Every motor must show its type, ratings and serial number for as long as it runs. The label for this goes on one side of the body.

- Surface: a flat of painted aluminium, 50 mm wide and 51.5 long, with its long edges rounded to 1.5 mm.
- It must stay legible and stuck through warm running, oil mist and wiping.
- It must not cross the joints at either end of the flat, so that the motor can be opened without cutting it.
- Fitted by hand at the end of assembly.
- 20,000 a year.

Self-adhesive PET film withstands oil and warmth better than paper and needs no holes in the body. It is 0.1 mm thick, so it lies close to the paint and offers little edge to a wiping cloth.

At 34 x 24 mm it leaves at least 6 mm on each side of the 50 mm flat, and more than 9 mm to each joint. A fitter can set it by hand without reaching the rounded edges, where film would lift. The corners have a radius of 0.8 mm, because a sharp corner peels first. A steel-rule die cuts the outline in one stroke.

CAD program (CadQuery, mm):

```python
"""Rating label."""

import cadquery as cq

LABEL_T = 0.1
LABEL_R = 0.8
RATING_LABEL = (34, 24, -2, 31.7)

size = RATING_LABEL

result = (
    cq.Workplane("XY")
    .rect(*size[:2])
    .extrude(LABEL_T)
    .edges("|Z")
    .fillet(LABEL_R)
)
```
